Two folding blades of a drone propeller are held between an upper and a lower plate. This is the upper one.

Requirements, measured from the shaft's axis:
- Blade bolts, M8 with 14 mm heads, at 50 mm to either side. Each clamps the plate on a steel sleeve 14 mm across, round which the blade turns. Each blade root is a disc of 21 mm radius and turns under the plate on a plastic washer 38 mm across.
- Four M5 screws on a 31 mm circle, at 45° to the line of the blades, clamp the plate on a spacer 48 mm across.
- At 2,300 rpm each 0.33 kg blade, with its centre of mass 316 mm from the axis, pulls outward with 6 kN. The upper plate takes somewhat more than half. Each blade also lifts with 295 N.
- It must be light, flat and safe in fertiliser and spray.
- 1,600 are needed a year.

All the interfaces lie in one plane, so a flat plate does the job, and milling from sheet gives outline and holes in one set-up. Laser cutting would be quicker, but it melts the edge, and in 7075 the melted skin holds fine cracks from which fatigue can start. The blades' pull never stops in flight, so I use 7075-T6 for its strength and anodise it against fertiliser.

The plate is 5 mm thick and 142 mm long. It is about 52 mm wide in the middle, where five holes weaken it, and tapers to 40 mm near the ends, which still covers the 38 mm washers. At a blade bolt some 35 mm of width is left beside the hole, or 178 mm². A share of 3.4 kN gives 19 MPa there, which leaves plenty for the bending from lift.

The screw holes have clearance: 8.3 mm for the blade bolts and 5.5 mm for the M5 screws. A 16.3 mm hole lies in the middle. If a clamped joint slips, its blade bolt bears on the hole with 3.4 kN over 8 × 5 mm, or 85 MPa, which the plate can take. Rounded ends leave no corner to catch a hand or a strap.

The model, in FreeCAD:

```python
"""Hub plate."""

import math
import FreeCAD as App
import Part
from FreeCAD import Vector

SIDES = (1, -1)
CLEAR = {3: 3.4, 4: 4.5, 5: 5.5, 6: 6.6, 8: 9.0}
PILOT_D = 16
HUB_PCD = 31
HUB_SCREWS = [(HUB_PCD / 2 * math.cos(math.radians(a)), HUB_PCD / 2 * math.sin(math.radians(a))) for a in (45, 135, 225, 315)]
HUB_T = 5
HUB_R = 26
HUB_END_R = 21
BLADE_AT = 50


def outline(corners):
    """A face through corners (x, y, radius), counterclockwise and convex."""
    points, arcs = [Vector(x, y, 0) for x, y, _ in corners], []
    for k, (point, (_, _, r)) in enumerate(zip(points, corners)):
        a = (point - points[k - 1]).normalize()
        b = (points[(k + 1) % len(points)] - point).normalize()
        reach = r * math.tan(a.getAngle(b) / 2)
        start, stop = point - a * reach, point + b * reach
        centre = start + Vector(-a.y, a.x, 0) * r
        arcs.append((start, centre + (point - centre).normalize() * r, stop))
    edges = []
    for (start, middle, stop), (following, _, _) in zip(arcs, arcs[1:] + arcs[:1]):
        edges.append(Part.Arc(start, middle, stop).toShape())
        edges.append(Part.makeLine(stop, following))
    return Part.Face(Part.Wire(edges))


BLADE_SPOTS = [(a * BLADE_AT, 0) for a in SIDES]
HUB_HOLES = [([(0, 0)], PILOT_D + 0.3), (HUB_SCREWS, CLEAR[5]), (BLADE_SPOTS, 8.3)]


def hub_plan():
    return outline([(x * a, y * a, r) for a in SIDES for x, y, r in ((0, -HUB_R - 0.5, 100), (BLADE_AT + HUB_END_R, 1 - HUB_END_R, 20), (BLADE_AT + HUB_END_R, HUB_END_R - 1, 20))])


plate = hub_plan().extrude(Vector(0, 0, HUB_T))
for spots, d in HUB_HOLES:
    for x, y in spots:
        plate = plate.cut(Part.makeCylinder(d / 2, HUB_T, Vector(x, y, 0)))

result = plate
Part.show(result)
```
